A belt pulley sits on a motor shaft and needs support at its free end, so that the belt's pull doesn't wear out the motor's bearing. The pulley has an 8 mm through bore; the shaft fills it up to 10.5 mm from the free end. An outer bearing, 696 (6 x 15 x 5 mm), stands in a fixed bracket with its near face 1 mm beyond the pulley's end. This part joins pulley and bearing, and turns with the pulley at 600 rpm. The bearing takes 100 N across the axis. It must run true and never work loose; nobody can reach it once the drive is assembled. We make 180 a year.

With 10.5 mm of free bore, I choose a press fit: it needs no room for screws and can't unscrew. The shank is 8.03 in diameter, 0.03 over the bore, and 10 long, which leaves 0.5 before the motor shaft. A chamfer starts it straight.

A collar 9 across and 1 thick stops it against the pulley and sets the bearing's distance. It touches only the bearing's inner ring.

The seat is 6 mm, ground to k5 for a light press in the turning ring, and 5.5 long, so its chamfer stands clear of the 5 mm bearing. At its root, 100 N x 2.5 mm on a section modulus of 21 mm³ gives 12 MPa.

Stainless 303 turns cleanly and needs no plating, which would upset both fits. The piece is turned from both ends in a collet.

The model, in build123d:

```python
"""Pulley journal. Z runs out along the shaft from the motor's face; the pulley's free end is at z = 31.5."""

from build123d import *

TIGHT = 0.02
LEAD_IN = 0.5
SHAFT = 8
BELT_W = 15
BELT_Z = 22
PULLEY_TOP = BELT_Z + BELT_W / 2 + 2
JOURNAL_IN = 10
JOURNAL_D = 9
JOURNAL_COLLAR = 1
STEADY_Z = PULLEY_TOP + JOURNAL_COLLAR
TAIL_BEARING = (6, 15, 5)
JOURNAL_SEAT = TAIL_BEARING[0] + TIGHT / 4  # k5


def outline(points, plane=Plane.XY, radius=0):
    with BuildSketch(plane) as sketch:
        turn = sum(a[0] * b[1] - b[0] * a[1] for a, b in zip(points, [*points[1:], points[0]]))
        Polygon(*(points if turn > 0 else points[::-1]), align=None)
        if radius:
            fillet(sketch.vertices(), radius)
    return sketch.sketch


def turned(points, mode=Mode.ADD):
    """A section in diameter and z, revolved."""
    revolve(outline([(d / 2, z) for d, z in points], Plane.XZ), Axis.Z, mode=mode)


shank, low, top = SHAFT + 1.5 * TIGHT, PULLEY_TOP - JOURNAL_IN, STEADY_Z + TAIL_BEARING[2] + LEAD_IN
with BuildPart() as journal:
    turned([(0, low), (shank - 2 * LEAD_IN, low), (shank, low + LEAD_IN), (shank, PULLEY_TOP), (JOURNAL_D, PULLEY_TOP), (JOURNAL_D, STEADY_Z),
            (JOURNAL_SEAT, STEADY_Z), (JOURNAL_SEAT, top - LEAD_IN), (JOURNAL_SEAT - 2 * LEAD_IN, top), (0, top)])

result = journal.part
```
